This arm joins a robot's shoulder to its elbow. Datum: the shoulder axis; x toward the elbow, y along the axis from the robot's middle plane, z across.

- Shoulder reducer: flange face at y -90, 352 pilot, 24 M10 on 374. It reaches in to y -200.
- Elbow reducer, at x 1150: face at y -195, 284 pilot, 24 M10 on 306. It reaches in to y -280. Both go in from the +y side, and run in oil that the arm holds.
- Nine M16 screws on a 196 circle in the elbow reducer are tightened from the -y side.
- A balancing cylinder pulls with 38 kN at x 20, z 205. Its ball is 40 mm wide, from y -288 to -248, on a 35 mm pin.
- End stops: two buffers with M10 studs on the arm meet horns on the column, at radius 225 about the shoulder and y -70. Two on the forearm meet the arm at radius 194 about the elbow and y -168. An M10x1 gauge that finds the elbow's zero is screwed in at that radius too, from the -y side.
- Cables, a bundle of about 52 mm, must pass from shoulder to elbow under cover.
- Bending in the plane of swing: up to 24.4 kN m.
- 1,500 a year, for dusty works that are hosed down.

Bending and covered cables both ask for a hollow beam. I sand-cast it flat in ductile iron over one long core, which makes the cable way. Both reducer seats face the same side, so their faces and threads are machined in one clamping.

The waist is 238 mm across and 136 mm deep, with 11 mm walls. Taken as a plain box, its section modulus is about 480 cm³, and 24.4 kN m gives 51 MPa. The bevelled edges raise that somewhat. From there the arm widens to a round hub for each reducer.

The elbow's outer side has a 260 mm opening, wide enough for the M16 heads on their 196 circle. A groove in it takes a circlip for a cover. The cables come out of a recess beside it.

The cylinder's ball sits between two cast ears, so its pin is held at both ends. Lugs for the end stops and a gauge are cast on.

The part in build123d (millimetres):

```python
"""Link arm. A2 is the shoulder axis and A3 the elbow's; A1 and A4 to A6 are the robot's other axes."""

import math
from collections import namedtuple
from functools import cache
from types import SimpleNamespace as Sizes
from build123d import *

LINK_L = 1150  # A2 to A3
MASTERING = {"A1": -20, "A2": -120, "A3": 110}  # where each gauge stands over its notch; the wrist axes at 0
STOCK = 3  # machining stock on castings
DRAFT = 2  # on the flanks of castings
LEAD = 0.5  # lead-in chamfer
MILLED = 0.03  # on a large milled seat, the middle of H7: these seats set the centres of the gears
PITCH = {3: 0.5, 4: 0.7, 5: 0.8, 6: 1, 8: 1.25, 10: 1.5, 12: 1.75, 16: 2, 24: 3}


def around(count, first=0.0):
    return tuple(first + 360 * k / count for k in range(count))


def grouped(count, first, *offsets):
    return tuple(a + o for a in around(count, first) for o in offsets)


Bolts = namedtuple("Bolts", "m circle angles")
Gear = namedtuple("Gear", "module teeth")
Circlip = namedtuple("Circlip", "groove t wide")  # wide: across the ring; negative in a bore
REDUCER = {
    "A1": Sizes(od=484, pilot=420, body=420, nose=420, out=380, length=132, flange=(40, 120), spigot=12, bore=100, pins=40, cranks=(Gear(2.5, 50), Gear(2.5, 46)),
                case=Bolts(12, 456, around(24, 7.5)), carrier=Bolts(16, 270, grouped(3, 60, -30, -15, 0, 15, 30)), through=False, dowels=Bolts(16, 270, (15, 225)), sunk=18),
    "A2": Sizes(od=396, pilot=352, body=336, nose=346, out=290, length=170, flange=(25, 60), spigot=20, bore=60, pins=60, cranks=(Gear(1.75, 17), Gear(1.75, 76)),
                case=Bolts(10, 374, around(24, 7.5)), carrier=Bolts(16, 250, grouped(4, 0, -21, -7, 7, 21)), through=False, dowels=Bolts(16, 250, (34, 236)), sunk=18),
    "A3": Sizes(od=326, pilot=284, body=270, nose=268, out=236, length=135, flange=(22, 50), spigot=20, bore=44, pins=60, cranks=(Gear(1.5, 17), Gear(1.5, 70)),
                case=Bolts(10, 306, around(24, 7.5)), carrier=Bolts(16, 196, grouped(3, 60, -15, 0, 15)), through=True, dowels=Bolts(16, 196, (30, 210)), sunk=24),
    "A4": Sizes(od=236, pilot=184, body=184, nose=192, out=160, length=73, flange=(30, 65), spigot=8, bore=60, pins=74, cranks=None,
                case=Bolts(10, 212, around(16, 11.25)), carrier=Bolts(10, 142, around(12, 15)), through=False, dowels=Bolts(8, 142, (0, 150)), sunk=10),
    "A5": Sizes(od=200, pilot=160, body=160, nose=160, out=132, length=66, flange=(42, 60), spigot=6, bore=42, pins=80, cranks=None,
                case=Bolts(8, 180, around(12, 15)), carrier=Bolts(8, 110, around(12, 15)), through=True, dowels=Bolts(8, 108, (0, 150)), sunk=10),
    "A6": Sizes(od=200, pilot=160, body=160, nose=164, out=130, length=51, flange=(17, 35), spigot=16, bore=30, pins=90, cranks=None,
                case=Bolts(8, 181, around(12, 15)), carrier=Bolts(10, 104, around(12, 15)), through=False, dowels=Bolts(8, 94, (0, 150)), sunk=6),
}
FLUSH_PLUG = Sizes(m=12, pitch=1.5, length=10)  # DIN 906 oil plug
COVER_CLIP = Circlip(264, 2, -7)
BUFFER = Sizes(d=50, high=25, m=10, stud=12)  # polyurethane: 39 MPa under A2's peak torque
CARTRIDGE = Sizes(m=10, pitch=1, stud=8, d=18, high=16, short=20, long=38, nose=8, feeler=(3, 6), gap=2)  # mastering gauge; short, long: from its seat to the tip of its feeler
NOTCH = Sizes(d=10, length=12, deep=1.5)  # the pin with the V into which the feeler is pushed
COLUMN = Sizes(foot=242, top=440, roof=404, face=-30, rim=5, floor=8, cheek=(-20, 122), cup=174, seat=160, barrel=205, motor_z=464)
PIVOT = Sizes(x=-425, z=600, face=-248, boss=50, d=35, depth=70, screw=120)
STOP_R = 225  # radius about A2 on which the buffers meet the column's horns
LINK = Sizes(part=-215, outer=-320, wall=11, hub=203, hub_end=-224, head=167, head_end=-325, mouth=-80, bevel=34, recess=260, floor=-284, way=(LINK_L - 182, 34))
LINK_ROWS = ((-80, 166, -112), (70, 176, -112), (220, 161, -118), (370, 141, -136), (520, 127, -160), (670, 119, -184), (820, 123, -200), (970, 142, -203), (1120, 159, -203))
LINK_RIB = Sizes(start=95, end=800, half=40, high=13, pad=80, bosses=((390, 78), (390, -78), (540, 65), (540, -65)))
EAR = Sizes(x=20, z=205, r=50, slot=(-288, -248), room=4, mouth=76, inner=-205, d=PIVOT.d, collar=45, depth=26, screw=100)  # slot: the faces of the rod end's ball; mouth: its width where the bellows on the cylinder's rod comes in
STOP_LUG = Sizes(angle=-155, y=-70, half=30)  # angle from +x toward +z
HUB_LUG = Sizes(angle=58, r=232, face=-100)
ELBOW_LUG = Sizes(r=194, edge=((176, -13, 9), (212, -23, 9), (212, 23, 9), (176, 13, 9)), end=-150)  # edge: out from A3, across, radius
ELBOW_BUSH = Sizes(bore=54, od=66, below=10, above=14, tab=5, screws=((-48, 16), (-48, -16)))  # holds the harness where it leaves the recess
PIN_SCREW = Sizes(m=12, engaged=18, tapped=22, way=20)  # through each pin of the counterbalance: it clamps the rod end's ball on the casting
PIN_PLATE = Sizes(size=(86, 48, 16), t=6, angle=-79, screws=((-33, 0), (33, 0)))  # keeps the front pin and its screw in
CYLINDER_Y = sum(EAR.slot) / 2
ARM = Sizes(back=-124, plate=24, front=750, wall=10, face=-145, rim=5, boss=-96, barrel=138, motor_y=190, mouth=176)
ARM_STOP = Sizes(angles=(-10, 45), half=22, y=-168, end=-191, back=16, notch=-3, rib=194, hollow=36, floor=75)  # on the forearm; notch: the angle of the notch that the A3 gauge feels
ELBOW_COVER_T = 8


def on_x(x, y=0, z=0, way=1):
    """A frame whose z runs along x."""
    return Plane((x, y, z), x_dir=(0, 1, 0), z_dir=(way, 0, 0)).location


def on_y(y, x=0, z=0, way=1):
    """A frame whose z runs along y; with way -1 its x and y are the link's x and z."""
    return Plane((x, y, z), x_dir=(1, 0, 0), z_dir=(0, way, 0)).location


def on_z(z, x=0, y=0, way=1):
    return Plane((x, y, z), x_dir=(1, 0, 0), z_dir=(0, 0, way)).location


def polar(r, angle, x=0, y=0):
    return x + r * math.cos(math.radians(angle)), y + r * math.sin(math.radians(angle))


def circle_of(frame, bolts):
    return [frame * Pos(*polar(bolts.circle / 2, a)) for a in bolts.angles]


def outline(corners):
    """A face through corners (x, y) or (x, y, radius)."""
    ends, edges = [], []
    for k, corner in enumerate(corners):
        p = Vector(*corner[:2])
        if len(corner) == 2:
            ends.append((p, None, p))
            continue
        u, v = ((Vector(*corners[i % len(corners)][:2]) - p).normalized() for i in (k - 1, k + 1))
        half = math.acos(u.dot(v)) / 2
        run = corner[2] / math.tan(half)
        ends.append((p + u * run, p + (u + v).normalized() * corner[2] * (1 / math.sin(half) - 1), p + v * run))
    for (a, mid, b), following in zip(ends, ends[1:] + ends[:1]):
        if mid is not None:
            edges.append(Edge.make_three_point_arc(a, mid, b))
        if (following[0] - b).length > 1e-6:
            edges.append(Edge.make_line(b, following[0]))
    return Face(Wire(edges))


def wrapped(circles, grow=0.0):
    """A face whose edge runs anticlockwise round circles (x, y, radius), as a belt does; a negative radius is a hollow."""
    rounds = [(Vector(x, y), r + grow) for x, y, r in circles]
    normals = [(b - a).normalized().rotate(Axis.Z, -math.degrees(math.acos((r - s) / (b - a).length))) for (a, r), (b, s) in zip(rounds, rounds[1:] + rounds[:1])]
    edges = []
    for k, (centre, r) in enumerate(rounds):
        before, after, (ahead, s) = normals[k - 1], normals[k], rounds[(k + 1) % len(rounds)]
        turn = math.degrees(math.atan2(before.cross(after).Z, before.dot(after))) % math.copysign(360, r)
        edges.append(Edge.make_three_point_arc(centre + before * r, centre + before.rotate(Axis.Z, turn / 2) * r, centre + after * r))
        edges.append(Edge.make_line(centre + after * r, ahead + after * s))
    return Face(Wire(edges))


def corners(x0, x1, y0, y1, r):
    """The four circles of a rounded rectangle."""
    return ((x0 + r, y0 + r, r), (x1 - r, y0 + r, r), (x1 - r, y1 - r, r), (x0 + r, y1 - r, r))


def pad(circles, high, edge=0, draft=DRAFT):
    """A drafted boss on z = 0 with a rounded top edge."""
    boss = Solid.make_loft([wrapped(circles).outer_wire(), Pos(0, 0, high) * wrapped(circles, -abs(high) * math.tan(math.radians(draft))).outer_wire()], ruled=True)
    return boss.fillet(edge, boss.edges().group_by(Axis.Z)[-1 if high > 0 else 0]) if edge else boss


def slab(circles, below, above, edge=0, draft=DRAFT):
    """Two drafted bosses back to back, parted on z = 0."""
    return pad(circles, above, edge, draft) + pad(circles, -below, edge, draft)


def prism(face, z0, z1):
    return Solid.extrude(Pos(0, 0, z0) * face, (0, 0, z1 - z0))


def half_section(profile):
    return Plane.XZ * outline(profile)


def turned(profile):
    """A solid of revolution about z through (radius, z) or (radius, z, corner radius)."""
    return Solid.revolve(half_section(profile), 360, Axis.Z)


def rod(d, z0, z1):
    return Solid.make_cylinder(d / 2, abs(z1 - z0), Plane.XY.offset(min(z0, z1)))


def blend(shape, radius):
    """Adds a shape to the part that is being built, with a fillet where they meet."""
    add(shape)
    fillet(edges(Select.NEW), radius)


Cut = namedtuple("Cut", "kind at d depth above pitch", defaults=(0, 0, 0))
SEATS, HOLES = ("face", "bore", "groove"), ("spot", "drill", "ream", "pin", "tap")


def faced(at, d, above=4 * STOCK):
    return [Cut("face", at, d, 0, above)]


def bored(at, d, depth, above=0):
    return [Cut("bore", at, d, depth, above)]


def recessed(at, pilot, depth):
    return bored(at, pilot + MILLED, depth)


def drilled(places, d, depth, above=0):
    return [Cut("drill", at, d, depth, above) for at in places]


def pinned(places, d, depth):
    """Blind holes for pins, reamed right down to the drill's point."""
    return [Cut("pin", at, d, depth) for at in places]


def tapped(places, m, depth, pitch=0):
    return [Cut("tap", at, m, depth, 0, pitch or PITCH[m]) for at in places]


def gauge_hole(seat, wall):
    return [*tapped([seat], CARTRIDGE.m, CARTRIDGE.stud + 2, CARTRIDGE.pitch), *drilled([seat], CARTRIDGE.m - CARTRIDGE.pitch, wall + 2)]


def notch_under(seat, reach):
    """The top of the notch pin under a gauge; the V runs along x."""
    return seat * Pos(0, 0, -reach - CARTRIDGE.gap)


def notch_hole(top, proud):
    return pinned([top * Pos(0, 0, -proud)], NOTCH.d, NOTCH.length - proud)


def pilot_hole(cut):
    """Diameter and full depth of the drilled hole under a feature."""
    if cut.kind == "tap":
        return round(cut.d - cut.pitch + 0.01, 1), cut.depth + 2 * cut.pitch
    return (round(cut.d - 0.3, 1), cut.depth + 1) if cut.kind == "ream" else (cut.d, cut.depth)


def cutter(cut, pointed=True):
    """The metal that a feature takes away."""
    r = cut.d / 2
    if cut.kind in ("face", "spot"):
        return cut.at * rod(cut.d, 0, cut.above)
    if cut.kind == "groove":
        return cut.at * (rod(cut.d + cut.pitch, -cut.depth, 0) - rod(cut.d - cut.pitch, -cut.depth, 0))
    if cut.kind == "bore":
        mouth = [(r, cut.above), (0, cut.above)] if cut.above else [(r, -LEAD), (r + LEAD, 0), (0, 0)]
        return cut.at * turned([(0, -cut.depth), (r, -cut.depth), *mouth])
    d, depth = pilot_hole(cut)
    step = [] if cut.kind in ("drill", "pin") else [(d / 2, -cut.depth), (r, -cut.depth)]
    point_angle = 118 if d > 20 or cut.kind == "pin" else 140
    point_length = d / 2 / math.tan(math.radians(point_angle / 2)) if pointed or cut.kind == "pin" else 0
    return cut.at * turned([(0, -depth - point_length), (d / 2, -depth), *step, (r, cut.above), (0, cut.above)])


def machine_link(cuts):
    for kinds in (SEATS, HOLES):
        add([cutter(cut, pointed=False) for cut in cuts if cut.kind in kinds], mode=Mode.SUBTRACT, clean=False)


def pin_thread(seat, pin):
    """For the screw through a pin of the counterbalance; seat is the face that the ball is clamped on."""
    return tapped([seat * Pos(0, 0, -pin.depth)], PIN_SCREW.m, PIN_SCREW.tapped)


def flush_plugs(places, wall):
    return [*tapped([at * Pos(0, 0, 2) for at in places], FLUSH_PLUG.m, FLUSH_PLUG.length + 6, FLUSH_PLUG.pitch), *drilled(places, 8, wall)]


LINK_PARTING = on_y(LINK.part, way=-1)
LINK_FACE = on_y(LINK.outer, way=-1)
SHOULDER_SEAT = on_y(COLUMN.face - REDUCER["A2"].flange[1])
ELBOW_SEAT = on_y(ARM.face - REDUCER["A3"].flange[1], LINK_L)
EAR_SEAT = on_y(LINK.head_end + 2, EAR.x, EAR.z, -1)
BALL_SEAT = on_y(EAR.slot[1], EAR.x, EAR.z, -1)
PLATE_SEAT = EAR_SEAT * Rot(0, 0, PIN_PLATE.angle)
EAR_W = EAR.slot[1] - EAR_SEAT.position.Y
LINK_BUFFERS = [Rot(0, -STOP_LUG.angle, 0) * Pos(STOP_R, LINK.part, way * STOP_LUG.half) * Rot(-way * DRAFT, 0, 0) * on_z(0, 0, STOP_LUG.y - LINK.part, way) for way in (1, -1)]
A2_NOTCH = notch_under(on_y(0) * Rot(0, 0, -STOP_LUG.angle) * Pos(STOP_R, 0), CARTRIDGE.long)
A3_GAUGE_SEAT = LINK_PARTING * Pos(LINK_L, 0) * Rot(0, 0, ARM_STOP.notch - MASTERING["A3"]) * Pos(ELBOW_LUG.r, 0, 3)
BUSH_SEAT = LINK_FACE * Pos(LINK.way[0], 0)
LINK_CLAMP = on_y(LINK.hub_end - 6, LINK.mouth - 50, way=-1)
LINK_EARTH = LINK_CLAMP * Pos(-6, -64)


def link_section(x, half, inner, wall=0):
    """A flat outer face between two bevels, drafted flanks and a rounded inner side."""
    outer, inner, half, slope = LINK.outer + wall, inner - wall, half - wall, math.tan(math.radians(DRAFT))
    flank = [(outer, half - LINK.bevel + wall / 2, 14), (outer + 24 - wall / 2, half - 3, 14)]
    flank += [(inner, half, 6)] if wall else [(LINK.part, half), (inner, half - slope * (inner - LINK.part), 10)]
    return on_x(x) * outline(flank + [(y, -z, *r) for y, z, *r in flank[::-1]]).outer_wire()


def mouth_bosses():
    """For the harness clamp and the earth terminal."""
    return [at * turned([(0, -10), (24, -10), (14, 0, 2), (0, 0)]) for at in (LINK_CLAMP, LINK_EARTH * Pos(0, 0, 2))]


@cache
def link_body():
    k, rib = LINK, LINK_RIB
    shoulder, elbow = (k.part - seat.position.Y - STOCK for seat in (SHOULDER_SEAT, ELBOW_SEAT))
    with BuildPart() as body:
        add(Solid.make_loft([link_section(*row) for row in LINK_ROWS]))
        add(LINK_PARTING * Rot(0, 0, 180) * turned([(0, shoulder), (k.hub - 3, shoulder), (k.hub, 0), (k.hub - 1, k.part - k.hub_end, 6), (0, k.part - k.hub_end)]))
        blend(LINK_PARTING * Pos(LINK_L, 0) * turned([(0, elbow), (k.head - 1, elbow), (k.head, 0), (k.head - 4, k.part - k.head_end, 22), (0, k.part - k.head_end)]), 10)
        add(LINK_PARTING * slab(((EAR.x, EAR.z, EAR.r), (-42, 110, 30), (120, 110, 30)), EAR.inner - k.part, k.part - k.head_end, 7))
        blend(LINK_FACE * Pos(0, 0, -2) * pad(corners(rib.start, rib.end, -rib.half, rib.half, 22), rib.high + 2, 5, 40), 10)
        for x in (rib.start, rib.end):
            blend(LINK_FACE * Pos(0, 0, -3) * pad(((x, 24 - rib.pad, 24), (x, rib.pad - 24, 24)), rib.high + 7, 4, 20), 4)
        for x, z in rib.bosses:
            blend(LINK_FACE * Pos(x, z) * turned([(0, -6), (20, -6), (13, 12, 3), (0, 12)]), 4)
        add(LINK_PARTING * Rot(0, 0, STOP_LUG.angle) * slab(corners(k.hub - 20, STOP_R + 29, -STOP_LUG.half, STOP_LUG.half, 13), STOP_LUG.y + BUFFER.d / 2 - k.part, 7, 5))
        blend(LINK_PARTING * Rot(0, 0, HUB_LUG.angle) * slab(((170, 0, 32), (HUB_LUG.r, 0, 20)), HUB_LUG.face - k.part, 7, 6), 6)
        add(on_y(k.part, LINK_L) * Rot(0, 0, 180) * pad(ELBOW_LUG.edge, ELBOW_LUG.end - k.part, 4))
        add(A3_GAUGE_SEAT * Pos(0, 0, -3) * slab(((-45, 0, 32), (0, 0, 16)), 12, 3, 2))
        add([on_y(k.part, EAR.x) * pad(((0, -EAR.z, 20), (0, 15 - k.hub, 20)), 30, 4), *mouth_bosses()])
    return body.part


@cache
def link_room():
    """The cable way from the mouth at the shoulder to the recess at the elbow."""
    k = LINK
    rows = [(k.mouth - 150, LINK_ROWS[0][1] - 20, LINK_ROWS[0][2]), *LINK_ROWS]
    with BuildPart() as room:
        add(Solid.make_loft([link_section(*row, k.wall) for row in rows]))
        add(on_y(k.hub_end) * prism(wrapped(((-300, 0, k.hub - 8), (0, 0, k.hub - 8))), 0, 200), mode=Mode.SUBTRACT)
        add(on_y(0, LINK_L, way=-1) * rod(2 * k.head - 22, 0, 400), mode=Mode.SUBTRACT)
        add(mouth_bosses(), mode=Mode.SUBTRACT)
    return room.part


@cache
def link_slot():
    """The gap between the ears, in which the rod end swings, with a boss for its ball."""
    gap = prism(wrapped(((-90, EAR.z - 25, 50), (96, EAR.z - 23, 28), (110, EAR.z + 60, 20), (-90, EAR.z + 60, 20))), -EAR.slot[1] - EAR.room, EAR.room - EAR.slot[0])
    gap += prism(wrapped(((-86, EAR.z - 25, 50), (-86, EAR.z + 60, 50))), -CYLINDER_Y - EAR.mouth / 2, EAR.mouth / 2 - CYLINDER_Y)
    return on_y(0, way=-1) * gap - BALL_SEAT * turned([(0, -2 * EAR.room), (EAR.collar / 2 + 5, -2 * EAR.room), (EAR.collar / 2 - 2, 2), (0, 2)])


@cache
def link_pockets():
    """The rooms of the two reducers, and the recess at the elbow."""
    k, (x, r), a2, a3 = LINK, LINK.way, REDUCER["A2"], REDUCER["A3"]
    deep, low, throat = a2.length - a2.flange[1] + 8, 0.82 * a3.length - a3.flange[1] + 5, k.recess / 2 - STOCK
    return (SHOULDER_SEAT * turned([(0, 20), (a2.pilot / 2 - STOCK + 1, 20), (a2.pilot / 2 - STOCK - 1.5, -deep, 5), (0, -deep)]),
            ELBOW_SEAT * turned([(0, 20), (a3.pilot / 2 - STOCK + 1, 20), (a3.pilot / 2 - STOCK - 1, -low, 3), (throat, -low), (throat, -160), (0, -160)]),
            on_y(k.floor - 15, way=-1) * pad(((x, 0, r), (LINK_L - 30, 0, 92)), 50, draft=-8))


@cache
def link_casting():
    with BuildPart() as casting:
        add(link_body())
        add([link_room(), link_slot(), *link_pockets()], mode=Mode.SUBTRACT)
    return casting.part


LINK_CUTS = [
    *(cut for seat, r, d in ((SHOULDER_SEAT, REDUCER["A2"], 2 * LINK.hub), (ELBOW_SEAT, REDUCER["A3"], 2 * LINK.head + 2))
      for cut in (*faced(seat, d, 50), *recessed(seat, r.pilot, r.spigot + 2), *tapped(circle_of(seat, r.case), r.case.m, 20))),
    *bored(on_y(LINK.head_end, LINK_L, way=-1), LINK.recess, LINK.floor - LINK.head_end), *faced(LINK_EARTH, 40), *tapped([LINK_EARTH], 8, 14),
    *faced(EAR_SEAT, 2 * EAR.r), *bored(EAR_SEAT, EAR.collar, EAR_W), *bored(BALL_SEAT, EAR.d, EAR.depth, 1), *tapped([PLATE_SEAT * Pos(*at) for at in PIN_PLATE.screws], 6, 13),
]
LINK_BOSSES = [LINK_FACE * Pos(x, z, 12) for x, z in LINK_RIB.bosses] + [LINK_FACE * Pos(LINK_RIB.end, way * (LINK_RIB.pad - 24), LINK_RIB.high + 4) for way in (1, -1)]
LINK_TOOLING = [*drilled([EAR_SEAT * Pos(0, 0, 2)], 25, EAR_W + EAR.depth - 6), *tapped(LINK_BOSSES, 8, 32),
                *drilled([at * on_z(-depth, way=-1) for at, depth in zip(LINK_BOSSES, (195, 195, 170, 170, 140, 140))], 6.8, 30)]  # in line with the threads for hose clamps: they hold the casting on the mill
LINK_GATE = on_x(LINK_L + LINK.head - 1, LINK.part)  # where the gate is milled off
LINK_PLUGS = [on_y(y, x, way=-1) * Rot(0, 0, a) * on_x(r) for x, y, r, angles in ((0, -188, LINK.hub - 1, (180, 270)), (LINK_L, -272, LINK.head - 3, (75, 285))) for a in angles]  # fill and drain A2 and A3
CLIP_SEAT = on_y(LINK.floor - ELBOW_COVER_T, LINK_L, way=-1)
LINK_JIG = [*tapped(LINK_BUFFERS, BUFFER.m, BUFFER.stud + 3), *pin_thread(BALL_SEAT, EAR), *notch_hole(A2_NOTCH, 5), *gauge_hole(A3_GAUGE_SEAT, 15),
            *tapped([LINK_CLAMP], 8, 12), *tapped([BUSH_SEAT * Pos(*at) for at in ELBOW_BUSH.screws], 6, LINK.wall + 3),
            *tapped([LINK_FACE * Pos(LINK_RIB.start, way * (LINK_RIB.pad - 24), LINK_RIB.high + 4) for way in (1, -1)], 8, 16),
            *flush_plugs(LINK_PLUGS, 42)]

with BuildPart() as link:
    add(link_casting())
    add(LINK_GATE * rod(LINK.head, 0, STOCK), mode=Mode.SUBTRACT)
    add(CLIP_SEAT * rod(COVER_CLIP.groove, 0, COVER_CLIP.t + 0.1), mode=Mode.SUBTRACT)
    machine_link(LINK_CUTS + LINK_TOOLING + LINK_JIG)

result = link.part
```
